- Closes in a turning chain sprocket under a roller deck so that no hand can reach it.
- Datum: the sprocket's axis and the front of the motor plate behind it.
- The plate is 10 mm thick. Its lower part is 260 mm wide and reaches 80 mm below the axis, with M5 threads in both side edges, 10 and 48 mm below the axis. From 12 mm above the axis upward the plate is wider.
- The chain runs 35 mm in front of the plate, is 20 mm wide and swings 46 mm round the axis. The sprocket can shift 8 mm up or down to tension it.
- Four M10 flange bolts hold the gearmotor to the plate, 52 mm to each side of the axis and 52 mm above and below it. Their heads stand on the plate's front, 22 mm across and 9 mm high, and shift with the sprocket.
- A sheet roof lies 104 mm above the axis, and a frame wall 82 mm in front of the plate. The chain rises through a window in the roof, 250 x 28 mm, into the closed deck beam.
- It must come off downward for chain work.
- 40 a year.

Plate and roof already close two sides, so the casing needs only a front, two sides and a floor. One 2 mm S235 blank, laser-cut and folded, gives all four. Nothing loads it, so thin sheet is enough.

The front stands 58 mm before the plate, which leaves 11 mm to the chain and 24 mm to the frame wall. The floor lies 76 mm below the axis. The lower motor bolts set this depth, not the chain: with the sprocket at its lowest, the chain reaches 54 mm, but the bolts' heads reach 71 mm. A floor at 66 mm would clear the chain, but the heads would reach 7 mm past its inside, and the casing would no longer go on once the sprocket is lowered by 1 mm. At 76 mm there are 3 mm left under the heads, and the floor still meets the plate.

Below the plate's wide part the sides run on past its edges and take four M5 screws from left and right. Above, they step back and end at its front. The top stops 1 mm under the roof, so the casing drops straight down. Its lower corners are relieved by 6 mm for the folds. It is powder-coated.

The model, in FreeCAD:

```python
"""Sprocket casing."""

import math
import FreeCAD as App
import Part
from FreeCAD import Vector

DECK_BOTTOM = 340
ROLLER_Z = 415
PITCH = 15.875
TEETH = 15
LOOP_LINKS, MOTOR_LINKS = 40, 54
ROLLER_PITCH = (LOOP_LINKS - TEETH) / 2 * PITCH
GUARD_SEAM = 1
TUBE_H = 80
TUBE_TOP = 322
BEARER_T = 6
MOTOR_PLATE_T = 10
MOTOR_LOBE_W = 260
MOTOR_PLATE_TOP = DECK_BOTTOM - BEARER_T - GUARD_SEAM
CASING_T, CASING_DEEP, CASING_UNDER, CASING_RELIEF, CASING_SCREW_Z = 2, 58, 76, 6, (-48, -10)  # round the motor sprocket and, at its lowest, the motor bolts' heads
MOTOR_SPAN = ((MOTOR_LINKS - TEETH) * PITCH - ROLLER_PITCH) / 2
MOTOR_Z = ROLLER_Z - math.sqrt(MOTOR_SPAN**2 - (ROLLER_PITCH / 2) ** 2)
CLEAR = {4: 4.5, 5: 5.5, 6: 6.6, 8: 9, 10: 11, 12: 13.5, 16: 17.5}
RIGHT = Vector(1, 0, 0)


def folded(corners, t, r):
    """The section of a sheet of thickness t, folded square with inner radius r; corners run along its outside."""
    outer = [Vector(*p) for p in corners]
    ways = [(b - a).normalize() for a, b in zip(outer, outer[1:])]
    shifts = [ways[1], *(b - a for a, b in zip(ways, ways[1:])), ways[-2] * -1]
    inner = [p + s * t for p, s in zip(outer, shifts)]
    ring = outer + inner[::-1]
    bends = len(corners) - 2
    radii = [0, *[r + t] * bends, 0, 0, *[r] * bends, 0]
    edges, start = [], ring[0]
    for corner, radius, after in zip(ring[1:], radii[1:], ring[2:] + ring[:1]):
        if radius:
            a, b = (corner - start).normalize(), (after - corner).normalize()
            first, last = corner - a * radius, corner + b * radius
            middle = corner + (b - a) * radius + (a - b).normalize() * radius
            edges.append(Part.LineSegment(start, first).toShape())
            edges.append(Part.Arc(first, middle, last).toShape())
            start = last
        else:
            edges.append(Part.LineSegment(start, corner).toShape())
            start = corner
    edges.append(Part.LineSegment(start, ring[0]).toShape())
    return Part.Face(Part.Wire(edges))


def make_sprocket_casing():
    """Closes the motor sprocket in against the motor plate; from the sprocket's axis at the casing's own front, 58 mm before the plate, with +y toward it"""
    w, top, bottom = MOTOR_LOBE_W / 2 + CASING_T, MOTOR_PLATE_TOP - MOTOR_Z, -CASING_UNDER
    reach, step = CASING_DEEP + 2 * MOTOR_PLATE_T, TUBE_TOP - TUBE_H - MOTOR_Z - MOTOR_PLATE_T / 2
    low, half = bottom + CASING_RELIEF, w - CASING_RELIEF
    sides = folded([(-w, reach, low), (-w, 0, low), (w, 0, low), (w, reach, low)], CASING_T, CASING_T)
    floor = folded([(-half, 0, 0), (-half, 0, bottom), (-half, CASING_DEEP, bottom)], CASING_T, CASING_T)
    casing = sides.extrude(Vector(0, 0, top - low)).fuse(floor.extrude(RIGHT * (2 * half))).removeSplitter()
    cuts = [Part.makeBox(2 * w, reach, 2 * top, Vector(-w, CASING_DEEP, step))]
    for z in CASING_SCREW_Z:
        cuts.append(Part.makeCylinder(CLEAR[5] / 2, 4 * w, Vector(-2 * w, CASING_DEEP + MOTOR_PLATE_T / 2, z), RIGHT))
    return casing.cut(cuts).removeSplitter()


result = make_sprocket_casing()
Part.show(result)
```
